- Closes the front or rear of a robot's body and holds the owner's sensors. One part must serve both ends.
- Datum: outer upright face, middle of the width; z inward, heights down from the deck's top.
- Body width 141 mm. The side walls' flanges lie at heights 1.5 and 38.5 and begin at z = 11. M3 threads in them at x = ±64.5, z = 15.5, top and bottom.
- The walls' ends reach z = 2 and slope back at 35 degrees above and below.
- Deck and floor end at z = 20.3. The top must lie flush with the deck.
- At the rear, two M3 studs of a raised panel stand at x = ±18, z = 15.5.
- Sensors: M2.5 screws on a 16.5 mm circle round an 8 mm opening, and others with M2.5 or M3 screws, some aimed obliquely up or down.
- It slides on over the fitted walls. 4,000 a year.

The walls' sloping ends suggest the section: lip, facet, upright face, facet, lip. That is four bends in one 1.5 mm sheet of 5052 aluminium, laser-cut with all its holes first and anodised last.

The cap must slide over walls 37 mm high, so I make it 37.4 mm inside. The upper lip is screwed down first, flush with the deck. The 0.4 mm is then left at the lower lip, which springs up under its own screws. The lips reach to z = 20, just short of deck and floor.

The facets rise 7 mm over 10 mm, which is 35 degrees, and each has nine 2.7 mm holes at 15 mm pitch for sensors that look up or down. The upright face has the 8 mm opening with eight holes on its circle, and 5.5 mm holes at x = ±45, each with four more round it.

Seven 3.2 mm holes at 18 mm pitch run along each lip. Two of them take the raised panel's studs, so the same cap fits both ends.

The part in CadQuery (millimetres):

```python
"""End cap. The origin lies at its mid-height, 20.2 mm below the deck's top, and y runs up."""

import math
import cadquery as cq

SHEET = 1.5
BEND_R = 1.5
BODY_L, BODY_W, BODY_H = 200, 141, 40
M3_CLEAR, M25_CLEAR = 3.2, 2.7
BODY_HOLE = 3.4
SCREW_X = 64.5
CAP_SCREW_Y = 84.5
SEAM_Y = 80
CORNER_R = 1
FACET_ANGLE, FACET_RUN = 35, 10
FACET_RISE = FACET_RUN * math.tan(math.radians(FACET_ANGLE))  # the same facet below
CAP_PLAY = 0.4  # over the side channels; it lies at the lower lip, which springs up under its screws
CAP_H = BODY_H + CAP_PLAY
FACET_PITCH, FACET_COUNT = 15, 9
STRIP_PITCH, STRIP_COUNT = 18, 7
ROSE_D, ROSE_CIRCLE, ROSE_SIDE_X = 8, 16.5, 18.5
CROSS_D, CROSS_X = 5.5, 45


# the upright face lies on z = 0, and z runs into the body
top, face, reach = CAP_H / 2, CAP_H / 2 - FACET_RISE, BODY_L / 2 - SEAM_Y
cap = (
    cq.Workplane("YZ")
    .polyline([(-top, reach), (-top, FACET_RUN), (-face, 0), (face, 0), (top, FACET_RUN), (top, reach)])
    .close()
    .extrude(BODY_W / 2, both=True)
    .edges("|X").edges("not >Z").fillet(BEND_R + SHEET)
    .faces(">Z or <X or >X").shell(-SHEET)
    .edges("|Y").edges(">Z").fillet(CORNER_R)
)

cap = (
    cap.faces("<Z").workplane(origin=(0, 0, 0))
    .hole(ROSE_D)
    .polarArray(ROSE_CIRCLE / 2, 0, 360, 8).hole(M25_CLEAR)
    .pushPoints([(-ROSE_SIDE_X, 0), (ROSE_SIDE_X, 0)]).hole(M3_CLEAR)
    .pushPoints([(-CROSS_X, 0), (CROSS_X, 0)]).hole(CROSS_D)
    .center(-CROSS_X, 0).polarArray(ROSE_CIRCLE / 2, 0, 360, 4).hole(M25_CLEAR)
    .center(2 * CROSS_X, 0).polarArray(ROSE_CIRCLE / 2, 0, 360, 4).hole(M25_CLEAR)
)

for side in (-1, 1):
    facet = cq.Plane(
        origin=(0, side * (top + face) / 2, FACET_RUN / 2),
        xDir=(1, 0, 0),
        normal=(0, side * FACET_RUN, -FACET_RISE),
    )
    cap = (
        cap.copyWorkplane(cq.Workplane(facet))
        .rarray(FACET_PITCH, 1, FACET_COUNT, 1)
        .hole(M25_CLEAR, 2 * SHEET)
    )

# through both lips
cap = (
    cap.copyWorkplane(cq.Workplane("XZ", origin=(0, -top, BODY_L / 2 - CAP_SCREW_Y)))
    .rarray(STRIP_PITCH, 1, STRIP_COUNT, 1).hole(M3_CLEAR)
    .pushPoints([(-SCREW_X, 0), (SCREW_X, 0)]).hole(BODY_HOLE)
)

result = cap
```
